An automated warehouse carrier has its electrics in its rear half and a junction box in its nose. Two 8 mm signal cables join them along the left side, just outboard of a wheel unit that moves. This part carries them past it.

- Fixed to the inner faces of two steel uprights, each 40 wide, with centres 188 apart. The frame is welded and then painted.
- Heights are from the top of the side rail: the cables' undersides lie at 13.5.
- Lengths are from the front upright's centre: support the cables from that upright back to the electrical plate, whose edge is at 344. Leave no gap over 10.
- Stud ends on the moving unit come within 44 of the uprights' inner faces.
- The cables must not bounce out.
- 200 a year.

The cables need a floor and two sides, so I make an open channel, laser-cut from 2 mm S235 and bent twice. It can be welded straight to the uprights and painted with the frame, with no screws or holes.

It is 40 wide outside, which leaves 4 mm to the moving studs. Inside there are 36 mm for two 8 mm cables, so they lie side by side with 20 mm to spare. The sides are 25 high, 23 above the floor, nearly three cable diameters, and keep the cables in over bumps.

At 357 long it starts 18 ahead of the front upright's centre and ends 5 short of the electrical plate. The last 131 mm overhang the rear upright, which the upturned sides stiffen easily for two light cables.

The model, in CadQuery:

```python
"""Cable tray.

x = 0 lies on the uprights' inner faces, and x runs inboard.
y = 0 is the front end, 18 ahead of the front upright's centre, and y runs aft.
z = 0 is the underside, 11 above the top of the side rail, so the floor's upper face is at 13.
duct_ys are the two ends, counted from the front of the carrier's body.
"""

import cadquery as cq

duct = (40, 25, 2)
duct_ys = (408, 765)

w, h, t = duct
length = duct_ys[1] - duct_ys[0]

channel = (
    cq.Workplane("XY")
    .box(w - 2 * t, length, h - t, centered=False)
    .edges("|Y and <Z")
    .fillet(t)
    .translate((t, 0, t))
)
tray = (
    cq.Workplane("XY")
    .box(w, length, h, centered=False)
    .edges("|Y and <Z")
    .fillet(2 * t)
    .cut(channel)
)

result = tray
```
